A small steel link drives the tilt of a robot's screen, and a bush at each end lets it swing on a clamped M3 screw. Heights are from the flat steel seat on which the bush stands.
- The screw clamps the bush hard to its seat; the link must stay free.
- Link: stainless, 2 mm thick, reamed 4.5 mm eye, 9 mm across outside.
- Force along the link up to 300 N, reversing; slow swinging, no regular greasing.
- A housing wall lies 6 mm above the seat. The screw's head takes 1.65 mm of that, and at one end a 0.5 mm washer lies under it.
- Play in the eye shows as wobble of the screen, so keep it small.
- 40 a year.

Stainless on stainless would gall, so the bush is brass C360, which also turns cleanly at this size. The body is 4.46 mm across and leaves 0.04 mm of play in the eye. Under 300 N it bears with 300 / (4.46 × 2) = 34 MPa, which brass takes at slow swinging.

The screw must clamp the bush and not the link, so the body is 2.4 mm long under its flange, 0.4 mm more than the link's thickness. The flange, 7 mm across and 0.8 mm thick, keeps the link from climbing off. The whole bush is 3.2 mm high. With washer and screw head that makes 5.35 mm, and 0.65 mm remains to the housing.

A 3.1 mm bore fits the screw closely and leaves a 0.7 mm wall. The flange side is turned toward the collet, so the foot and the underside of the flange are cut in one chucking, as the length between them sets the link's freedom. Then the piece is parted off and faced. A small chamfer at the foot leads it into the eye.

The model, in build123d:

```python
"""Link bush. Its screw clamps it, and the link swings on it under its flange."""

from build123d import *

LEAD_IN = 0.3
LINK_PLAY = 0.04
LINK_BUSH, LINK_FLANGE, LINK_BUSH_BORE = (4.5, 2.4), (7, 0.8), 3.1  # across and long


def posts(points, d, z0, z1):
    """Upright cylinders at points in plan."""
    return [Solid.make_cylinder(d / 2, abs(z1 - z0), Plane((x, y, min(z0, z1)))) for x, y in points]


with BuildPart() as bush:
    add(posts([(0, 0)], LINK_BUSH[0] - LINK_PLAY, 0, LINK_BUSH[1]) + posts([(0, 0)], LINK_FLANGE[0], LINK_BUSH[1], LINK_BUSH[1] + LINK_FLANGE[1]))
    chamfer(bush.edges().group_by(Axis.Z)[0], LEAD_IN / 2)
    Hole(LINK_BUSH_BORE / 2)

result = bush.part
```
